Each arm of a 53 g quadcopter ends in a flat metal tongue that would otherwise be the first of the frame to strike walls and concrete; only the propeller's blades reach further out. Design the soft end piece that covers it.
- The tongue is 3.2 mm wide, 1.2 mm thick and 3.6 mm long, with its outer corners rounded. A 1.5 mm hole goes through it, centred 1.7 mm from the root.
- At the root the arm is 5.4 mm wide and 2 mm thick, and ends in a flat face.
- Blows of up to 30 N come from any side, mostly end-on.
- It must stay on in flight and in ordinary knocks, yet a pilot replaces it by hand, without tools or glue.
- 12,000 a year.

It has to absorb blows and stretch over the tongue, so it is TPU, and 12,000 a year justify a mould.

The slot is 3.0 x 1.0 mm, 0.1 mm tighter than the tongue on every side. Two pips, 0.3 mm high, drop into the tongue's hole from above and below and keep the bumper from creeping off. They are cones, so a firm pull frees them, and the slide that forms the slot can strip past them.

The slot is 3.8 mm deep, which leaves 0.2 mm beyond the tongue and 1.2 mm of solid rubber at the nose. The body is 2.4 mm thick, so it stands 0.2 mm proud of the arm on both faces. It narrows from 7.8 mm at the root to 3.2 mm at a rounded tip, both taken to the sharp corners, which helps it glance off. The rounding at the root leaves it 7.0 mm at its widest. A 0.2 mm chamfer at the mouth guides it on.

CAD program (FreeCAD, mm):

```python
"""Bumper."""

import FreeCAD as App
import Part
from FreeCAD import Vector

SCREW_CLEAR = 1.5
TONGUE_W, TONGUE_L, TONGUE_T, TONGUE_HOLE_AT = 3.2, 3.6, 1.2, 1.7
BUMPER_L, BUMPER_ROOT_W, BUMPER_TIP_W, BUMPER_T = 5, 7.8, 3.2, 2.4
BUMPER_ROOT_R, BUMPER_TIP_R = 0.7, 1.2
BUMPER_GRIP, PIP_H = 0.1, 0.3


def make_bumper():
    z = -BUMPER_T / 2
    outline = Part.makePolygon([
        Vector(0, -BUMPER_ROOT_W / 2, z),
        Vector(BUMPER_L, -BUMPER_TIP_W / 2, z),
        Vector(BUMPER_L, BUMPER_TIP_W / 2, z),
        Vector(0, BUMPER_ROOT_W / 2, z),
        Vector(0, -BUMPER_ROOT_W / 2, z),
    ])
    bumper = Part.Face(outline).extrude(Vector(0, 0, BUMPER_T))
    for x, radius in ((BUMPER_L, BUMPER_TIP_R), (0, BUMPER_ROOT_R)):
        corners = [e for e in bumper.Edges
                   if abs(e.CenterOfMass.z) < 0.01 and abs(e.CenterOfMass.x - x) < 0.01]
        bumper = bumper.makeFillet(radius, corners)
    bumper = bumper.makeFillet(0.3, [e for e in bumper.Edges if abs(e.CenterOfMass.z) > 1])

    slot_w, slot_t = TONGUE_W - 2 * BUMPER_GRIP, TONGUE_T - 2 * BUMPER_GRIP
    bumper = bumper.cut(Part.makeBox(TONGUE_L + 0.2, slot_w, slot_t, Vector(0, -slot_w / 2, -slot_t / 2)))
    mouth = [e for e in bumper.Edges
             if abs(e.CenterOfMass.x) < 0.01
             and abs(e.CenterOfMass.y) < slot_w / 2 + 0.01
             and abs(e.CenterOfMass.z) < slot_t / 2 + 0.01]
    bumper = bumper.makeChamfer(0.2, mouth)

    for side in (1, -1):  # pips that drop into the tongue's hole
        pip = Part.makeCone(SCREW_CLEAR / 2 - 0.05, 0.25, PIP_H,
                            Vector(TONGUE_HOLE_AT, 0, side * slot_t / 2), Vector(0, 0, -side))
        bumper = bumper.fuse(pip)
    return bumper.removeSplitter()


result = make_bumper()
Part.show(result)
```
